Parts crates of 600 x 400 mm travel on this shelf of a delivery robot. Datum: its front edge and top surface.
- Load 15 kg, and a person leaning with 200 N on the middle of the front edge.
- It hangs between two upright 2 mm steel brackets with inner faces 621 mm apart; the coated unit is lifted off by hand as one piece.
- Level slots in each bracket, 16.8 x 2 mm, are centred 34, 154, 234, 354, 434 and 554 mm back, from 0.8 mm below the top surface to 1.2 mm above it.
- Upright slots, 2.8 x 6.8 mm, lie at the front edge and 573.6 mm back, from 3.2 to 10 mm down.
- An M3 screw hole in each bracket is 56 mm back and 9 mm down.
- Two steel cross ribs will be joined beneath, 194 and 394 mm back.
- Low mass matters; 300 a year.

Mass pushes the sheet thin, so the strength must come from the folds. I use 0.8 mm S355, which spot-welds to the steel brackets and ribs.

The front edge is the critical place. With 200 N in the middle of a 621 mm span, the bending is 200 x 621 / 4 = 31 N m. The edge is folded 16 mm down and then 9 mm back. With a 25 mm strip of the top, about as much as so thin a sheet keeps working in compression, it has about 140 mm3, which gives 220 MPa against a yield of 355. The return also turns the raw edge away from a hand that leans here, but fingers that lift the shelf by this edge close on it 9 mm back. The edges of both returns must therefore be deburred and rounded to about 0.2 mm before the powder goes on. The rear edge is the same.

Six tabs on each side, 16 mm wide, lie in the brackets' level slots and carry the load. Small ears on the front and rear edges enter the upright slots, so a push on an edge does not hang on the tabs alone. Between the tabs the sides fold down 15 mm, to give flat faces for the spot welds. White powder goes on after welding.

The model, in FreeCAD:

```python
"""Shelf. Drawn from the middle of its front edge. Its tabs lie in the brackets' slots, and ears carry the front and rear edges."""

import math
import FreeCAD as App
import Part
from FreeCAD import Vector

CLEAR = {2.2: 2.4, 3: 3.4, 4: 4.5, 5: 5.5, 6: 6.6, 8: 9}  # ISO 273 clearance holes
BASE_W = 650
SKIRT_T = 2
FOOT_T = 3
FOOT_X = BASE_W / 2 - SKIRT_T - FOOT_T
UPRIGHT_W = 30
UPRIGHT_X = FOOT_X - UPRIGHT_W / 2
SLOT_X = 6.5
BRACKET_T = 2
BRACKET_X = UPRIGHT_X + SLOT_X
SHELF_W, SHELF_D, SHELF_T, SHELF_EDGE, SHELF_RETURN = 2 * BRACKET_X - BRACKET_T, 574, 0.8, 16, 9
BAY_Y = (94, 294, 494)
TAB_PITCH = 120
TAB_W = 16
EAR_H, EAR_DROP = 6, 10  # the ends of the front and rear edges
SHELF_SCREW = (56, 9)
SIDES = (1, -1)  # left, right
TAB_Y = [y - i * TAB_PITCH / 2 for y in BAY_Y for i in SIDES]


def bent(t, along, *points):
    """A sheet t thick whose middle runs through the points, extruded by along; every bend has an inside radius of t."""
    points = [Vector(*point) for point in points]
    lefts = [along.cross(b - a).normalize() for a, b in zip(points, points[1:])]
    mitres = [(m + n) * (t / 2 / (1 + m.dot(n))) for m, n in zip(lefts[:1] + lefts, lefts + lefts[-1:])]
    outline = [p - m for p, m in zip(points, mitres)] + [p + m for p, m in zip(points, mitres)][::-1]
    sheet = Part.Face(Part.makePolygon(outline + outline[:1])).extrude(along)
    for corner, mitre, before, after in zip(points[1:], mitres[1:], lefts, lefts[1:]):
        inward = mitre * math.copysign(1, before.cross(after).dot(along))
        for spot, radius in ((corner + inward, t), (corner - inward, 2 * t)):
            middle = spot + along * 0.5
            sheet = sheet.makeFillet(radius, [e for e in sheet.Edges if e.CenterOfMass.distanceToPoint(middle) < 0.001])
    return sheet


t, flat = SHELF_T, SHELF_W / 2 - 2 * SHELF_T
z, low, back = -t / 2, t / 2 - SHELF_EDGE, SHELF_D - t / 2
width = SHELF_W + 2 * BRACKET_T

section = [(SHELF_RETURN, low), (t / 2, low), (t / 2, z), (back, z), (back, low), (SHELF_D - SHELF_RETURN, low)]
shelf = bent(t, Vector(2 * flat, 0, 0), *[(-flat, y, h) for y, h in section])

parts = []
side = (SHELF_W - t) / 2
for near, far in zip(TAB_Y, TAB_Y[1:]):  # a flange from each tab to the next
    start = near + TAB_W / 2 + 2 * t
    length = far - near - TAB_W - 4 * t
    section = [(-side, 1 - SHELF_EDGE), (-side, z), (side, z), (side, 1 - SHELF_EDGE)]
    parts.append(bent(t, Vector(0, length, 0), *[(x, start, h) for x, h in section]))

for y in (0, SHELF_D - t):
    parts.append(Part.makeBox(width, t, EAR_H, Vector(-width / 2, y, -EAR_DROP)))

for y in TAB_Y:
    tab = Part.makeBox(width, TAB_W, t, Vector(-width / 2, y - TAB_W / 2, -t))
    parts.append(tab.makeFillet(1, [e for e in tab.Edges if e.BoundBox.ZLength > t / 2]))

shelf = shelf.multiFuse(parts).removeSplitter()
screw = Part.makeCylinder(CLEAR[3] / 2, 2 * SHELF_W, Vector(-SHELF_W, SHELF_SCREW[0], -SHELF_SCREW[1]), Vector(1, 0, 0))

result = shelf.cut(screw)
Part.show(result)
```
